- Iron body of a spring-applied brake, released by a coil. Datum: the face toward the armature; depths run rearward, angles from the top.
- Armature: 84 mm outside, 29 mm bore, 0.2 mm away. The coil must pull it against about 630 N.
- Coil: 47 mm inside, 61 mm outside, 17.5 mm long, potted in; two leads leave at 25° through an M12 × 1.5 cable gland, which seats on a nylon saddle shaped to the rim.
- Six springs, 6.6 mm across, 19 mm long when braked.
- Three M4 screws from behind on a 72 mm circle at 62° and every 120°, each inside an adjusting bush threaded M7 × 0.75, engaged 7 mm and up to 1.5 mm more.
- A splined hub, 24 mm across, turns in its middle; a 26 mm rubber cap closes the rear.
- A rubber band covers the front 5.3 mm of the rim and grips it at 84 mm.
- Pivots for an optional hand release at 70° and 250°.
- 2,000 a year.

The body is the coil's magnetic path, so it is iron, and the sections follow the flux. The coil's groove runs from radius 23 to 31 mm, 19 mm deep. Inside it the pole has about 900 mm² left after the spring pockets. A length of 24.8 mm leaves a back of 5.8 mm, which at the groove's inner wall passes 838 mm², nearly as much.

The six pockets, 7 mm across on radius 18, have 1.5 mm of iron to the 26 mm bore and as much to the groove. At 18.8 mm deep they give the springs their 19 mm across the gap.

I sand-cast the outside in ductile iron with 2° of draft and leave the rear rim as cast. The face, the 84 mm band seat, bore, groove and holes are machined. The M7 holes are 9.5 mm deep, 1 mm more than the bushes reach. The gland's cross hole breaks into the groove at a notch for the leads. Two milled flats carry the release pivots. Zinc plating finishes it.

The model, in FreeCAD:

```python
"""Magnet body."""

import math

import FreeCAD as App
import Part
from FreeCAD import Vector

STACK_FRONT, STACK_LENGTH = -28, 80
STACK_REAR = STACK_FRONT - STACK_LENGTH
REAR_BELL_LENGTH, RING_LENGTH = 41, 30
RING_FRONT = STACK_REAR - REAR_BELL_LENGTH
RING_REAR = RING_FRONT - RING_LENGTH
M4_CLEAR = 4.5
LEAD_IN = 0.5
GLAND_PITCH = 1.5
PLATE_D = 84
PLATE_T = 3
LINING_T = 1.5
CARRIER_T = 3
ARMATURE_T = 6
BRAKE_GAP = 0.2
BUSH_D = 7
BUSH_PITCH = 0.75
BUSH_TAPPED = 9.5
BUSH_CORE = 6.3
DISC_FRONT = RING_REAR - PLATE_T
DISC_REAR = DISC_FRONT - CARRIER_T - 2 * LINING_T
ARMATURE_REAR = DISC_REAR - ARMATURE_T
POLE_FACE = ARMATURE_REAR - BRAKE_GAP
BRAKE_D, BRAKE_LENGTH, BRAKE_DRAFT, BRAKE_EDGE, BAND_SEAT = 86.6, 24.8, 2, 1.5, 7.8
BRAKE_BORE, GROOVE_IN, GROOVE_OUT, GROOVE_DEPTH, SAND_STOCK = 26, 23, 31, 19, 1.5
LEAD_WAY_D = 6
BRAKE_SCREW_R = 36
BRAKE_SCREW_A = 62
SPRINGS = 6
SPRING_R = 18
SPRING_FITTED = 19
SPRING_POCKET = 7
RELEASE_A, RELEASE_FLAT, RELEASE_FLAT_W, RELEASE_FLAT_AT = 70, 41.4, 9.5, -204.3
RELEASE_AT, RELEASE_HOLE, RELEASE_SINK, RELEASE_DEPTH = -205, 3, 4.6, 3.5  # it ends short of the bush's hole beside it
BRAKE_CABLE_A = 25
BRAKE_CABLE_AT = -210.3
BRAKE_GLAND_D = 12
BRAKE_GLAND_DEPTH = 15.5
ORIGIN = Vector(0, 0, 0)
AXIS = Vector(0, 0, 1)
DOWN = Vector(0, 0, -1)
INWARD = Vector(-1, 0, 0)


def polar(r, angle):
    return r * math.cos(math.radians(angle)), r * math.sin(math.radians(angle))


def circle_of(r, first, count):
    return [polar(r, first + 360 * k / count) for k in range(count)]


def slope(angle, length):
    return length * math.tan(math.radians(angle))


def half_section(points):
    """A face to revolve, from (radius, z) corners."""
    corners = [Vector(r, 0, z) for r, z in points]
    return Part.Face(Part.makePolygon(corners + corners[:1]))


def bore_profile(d, low, high, edge=LEAD_IN):
    """A through bore with a lead-in at each end, from its high end down."""
    return [(d / 2 + edge, high), (d / 2, high - edge), (d / 2, low + edge), (d / 2 + edge, low)]


BRAKE_SCREWS = circle_of(BRAKE_SCREW_R, BRAKE_SCREW_A, 3)
SPRING_SEATS = circle_of(SPRING_R, 0, SPRINGS)


def brake_radius(z):
    """The cast rim narrows from the pole face, z = 0, to the back."""
    return BRAKE_D / 2 + slope(BRAKE_DRAFT, z)


LEAD_WAY = polar(GROOVE_OUT, BRAKE_CABLE_A)


def coil_groove():
    """With the notch down which the coil's leads slide to the gland's hole."""
    groove = Part.makeCylinder(GROOVE_OUT, GROOVE_DEPTH, ORIGIN, DOWN)
    groove = groove.cut(Part.makeCylinder(GROOVE_IN, GROOVE_DEPTH, ORIGIN, DOWN))
    lead_way = Part.makeCylinder(LEAD_WAY_D / 2, GROOVE_DEPTH, Vector(*LEAD_WAY, 0), DOWN)
    return groove.fuse(lead_way).removeSplitter()


def magnet_body_casting():
    """With stock on the pole face and the band's seat; the mould parts at the pole face."""
    seat, foot = PLATE_D / 2 + SAND_STOCK, -BAND_SEAT - 1.2
    section = half_section([(0, -BRAKE_LENGTH), (brake_radius(-BRAKE_LENGTH), -BRAKE_LENGTH), (brake_radius(foot), foot), (seat, -BAND_SEAT),
                            (seat + slope(BRAKE_DRAFT, BAND_SEAT + SAND_STOCK), SAND_STOCK), (0, SAND_STOCK)])
    casting = section.revolve(ORIGIN, AXIS, 360)
    back_edge = [e for e in casting.Edges if abs(e.CenterOfMass.z + BRAKE_LENGTH) < 1e-4]
    return casting.makeFillet(BRAKE_EDGE, back_edge)


def band_seat_profile():
    r = PLATE_D / 2
    return [(r - LEAD_IN, 0), (r, -LEAD_IN), (r, -BAND_SEAT), (r + 2, -BAND_SEAT - 2)]


body = magnet_body_casting()
seat = band_seat_profile()
cuts = [
    half_section([(0, 0), *seat, (seat[-1][0], 2 * SAND_STOCK), (0, 2 * SAND_STOCK)]).revolve(ORIGIN, AXIS, 360),
    half_section([(0, 0), *bore_profile(BRAKE_BORE, -BRAKE_LENGTH, 0), (0, -BRAKE_LENGTH)]).revolve(ORIGIN, AXIS, 360),
    coil_groove(),
]
for x, y in SPRING_SEATS:
    cuts.append(Part.makeCylinder(SPRING_POCKET / 2, SPRING_FITTED - BRAKE_GAP, Vector(x, y, 0), DOWN))
for x, y in BRAKE_SCREWS:
    at = Vector(x, y, 0)
    cuts.append(Part.makeCylinder(M4_CLEAR / 2, BRAKE_LENGTH, at, DOWN))
    cuts.append(Part.makeCylinder(BUSH_D / 2, BUSH_TAPPED, at, DOWN))  # M7 x 0.75
    cuts.append(Part.makeCylinder(BUSH_CORE / 2, BUSH_TAPPED + 2 * BUSH_PITCH, at, DOWN))

# Radial features are drawn along +x, then turned about the axis
for angle in (RELEASE_A, RELEASE_A + 180):  # flats and pivot holes for a hand release
    corner = Vector(RELEASE_FLAT, -BRAKE_D / 2, RELEASE_FLAT_AT - POLE_FACE - RELEASE_FLAT_W / 2)
    pivot = Vector(RELEASE_FLAT, 0, RELEASE_AT - POLE_FACE)
    flat = Part.makeBox(5, BRAKE_D, RELEASE_FLAT_W, corner)
    hole = Part.makeCylinder(RELEASE_HOLE / 2, RELEASE_DEPTH, pivot, INWARD)
    sink = Part.makeCone(RELEASE_SINK / 2, RELEASE_HOLE / 2, (RELEASE_SINK - RELEASE_HOLE) / 2, pivot, INWARD)
    cuts += [s.rotated(ORIGIN, AXIS, angle) for s in (flat, hole, sink)]

entry = Vector(BRAKE_D / 2, 0, BRAKE_CABLE_AT - POLE_FACE)
gland = Part.makeCylinder(BRAKE_GLAND_D / 2, BRAKE_GLAND_DEPTH, entry, INWARD)  # M12 x 1.5
gland_core = Part.makeCylinder((BRAKE_GLAND_D - GLAND_PITCH) / 2, BRAKE_GLAND_DEPTH + 1.6 * GLAND_PITCH, entry, INWARD)
cuts += [s.rotated(ORIGIN, AXIS, BRAKE_CABLE_A) for s in (gland, gland_core)]

for tool in cuts:
    body = body.cut(tool)

result = body.removeSplitter()
Part.show(result)
```
